- Holds the ends of a robot's front and rear skirts flush where they meet at the side, and lets both come off for service.
- Datum: the robot's centre, x outward to the side, y to the rear; the seam stands upright at y = 0.
- The skirts' inner face there is an arc of 221.5 mm radius about x = 56, y = 0. The walls are 3 mm thick and take M5 x 16 button-head screws.
- The only support is a steel deck whose underside is 81 mm above the block's lowest permitted face.
- Room: a tyre's outer face is at x = 225. Shelves inside the skirts end at y = ±26. A light strip passes above, from 18 mm over that lowest face, at x = 272 and beyond.
- Load: a visitor's 80 N pull at one skirt end.
- 600 needed yearly.

Both skirts should pull against one piece, so that the seam can't step. I cut the block from 16 mm acetal plate. Its outer edge follows the skirts' 221.5 mm arc, and its inner edge at x = 236 stays 11 mm off the tyre. It is 48 mm long, 2 mm short of the shelf at each end.

Each skirt gets one M5 thread, tapped radially into the curved edge 13.5 mm from the seam and 15 mm deep. The screw passes 3 mm of wall and engages 13 mm, which is ample in acetal for 80 N. The thickness leaves 5.5 mm above and below the thread.

Three vertical 5.5 mm holes take screws into 65 mm standoffs under the deck. Three in a triangle keep the block from turning. One lies between the two threads and two lie behind their ends, so no holes meet. The block is symmetrical and fits either side.

The part in build123d (millimetres):

```python
"""Seam block."""

import math
from build123d import *

WALL = 3
CLEAR = {3: 3.4, 4: 4.5, 5: 5.5, 6: 6.6, 8: 9}  # clearance holes
SIDE_CENTRE, FRONT_CENTRE = 56, 42
SIDE_R, FRONT_R = 224.5, 294.5
OVAL_JOIN = math.degrees(math.atan2(FRONT_CENTRE, SIDE_CENTRE))  # where side and front arcs meet
SEAM_BLOCK, SEAM_DROP, SEAM_TURN = (236, 24, 16), 65, 86.5  # inner edge, half length and thickness of the blocks behind the skirts' side seams
SEAM_HANGERS = [(264, 0), (245, -15), (245, 15)]
DECK_Z = 226
SEAM_Z = DECK_Z - SEAM_DROP - SEAM_BLOCK[2]
BLOCK_THREAD = (5, 15)
SIDES = (-1, 1)


def outline(*points):
    """A face through points (x, y); a third number rounds that corner, or chamfers it if negative."""
    edges, ends = [], []
    for before, point, after in zip(points[-1:] + points[:-1], points, points[1:] + points[:1]):
        at, size = Vector(point[:2]), point[2] if len(point) > 2 else 0
        back, on = ((Vector(p[:2]) - at).normalized() for p in (before, after))
        half = math.radians(back.get_angle(on)) / 2
        reach = size / math.tan(half) if size > 0 else -size
        ends.append((at + back * reach, at + on * reach))
        if size > 0:
            edges.append(Edge.make_three_point_arc(ends[-1][0], at + (back + on).normalized() * (size / math.sin(half) - size), ends[-1][1]))
        elif size:
            edges.append(Edge.make_line(*ends[-1]))
    edges += [Edge.make_line(a[1], b[0]) for a, b in zip(ends, ends[1:] + ends[:1]) if (a[1] - b[0]).length > 1e-6]
    face = Face(Wire.combine(edges)[0])
    return face if face.normal_at().Z > 0 else -face


def both_sides(*points):
    """An outline from its right half."""
    return outline(*points, *((-p[0], *p[1:]) for p in reversed(points)))


def rounded_face(width, height, corner, at=(0, 0)):
    return Pos(*at) * both_sides((width / 2, -height / 2, corner), (width / 2, height / 2, corner))


def holes(d, points, plane=Plane.XY, depth=12):
    """Holes that reach depth to both sides of the plane."""
    with Locations(plane):
        with Locations(list(points)):
            Cylinder(d / 2, 2 * depth, mode=Mode.SUBTRACT)


def tapped(thread, points, plane):
    """Blind holes with a thread of (diameter, depth), and the tap drill's run-out."""
    d, depth = thread
    core = {3: 2.5, 4: 3.3, 5: 4.2, 6: 5, 8: 6.8}[d]
    with Locations(plane):
        with Locations(list(points)):
            Cylinder(d / 2, 2 * depth, mode=Mode.SUBTRACT)
            Cylinder(core / 2, 2 * (depth + d / 2), mode=Mode.SUBTRACT)


def oval_point(inset, turn):
    """A point of the base's front half, by the angle of its normal from straight ahead."""
    s, c = math.sin(math.radians(turn)), math.cos(math.radians(turn))
    if abs(turn) <= 90 - OVAL_JOIN:
        return (FRONT_R - inset) * s, FRONT_CENTRE - (FRONT_R - inset) * c
    return math.copysign(SIDE_CENTRE, turn) + (SIDE_R - inset) * s, -(SIDE_R - inset) * c


def seam_screws():
    """Where a skirt is screwed on, at its two ends: Z outward."""
    turn = math.radians(SEAM_TURN)
    return [Plane((*oval_point(0, side * SEAM_TURN), SEAM_Z + SEAM_BLOCK[2] / 2), (0, 0, 1), (side * math.sin(turn), -math.cos(turn), 0)) for side in SIDES]


def seam_block_threads():
    """The seats of the front and the rear skirt's screws on the right-hand block."""
    return [Plane(Pos(0, 0, -SEAM_Z) * Rot(0, 0, turn) * Location(seat.offset(-WALL))) for turn, seat in zip((180, 0), seam_screws())]


inner, half, thick = SEAM_BLOCK
with BuildPart() as block:
    with BuildSketch():
        add(rounded_face(100, 2 * half, 4, (inner + 50, 0)))
        with Locations(Location((SIDE_CENTRE, 0), 180)):
            Circle(SIDE_R - WALL, mode=Mode.INTERSECT)
    extrude(amount=thick, dir=(0, 0, 1))
    holes(CLEAR[5], SEAM_HANGERS, depth=thick)
    for seat in seam_block_threads():
        tapped(BLOCK_THREAD, [(0, 0)], seat)

result = block.part
```
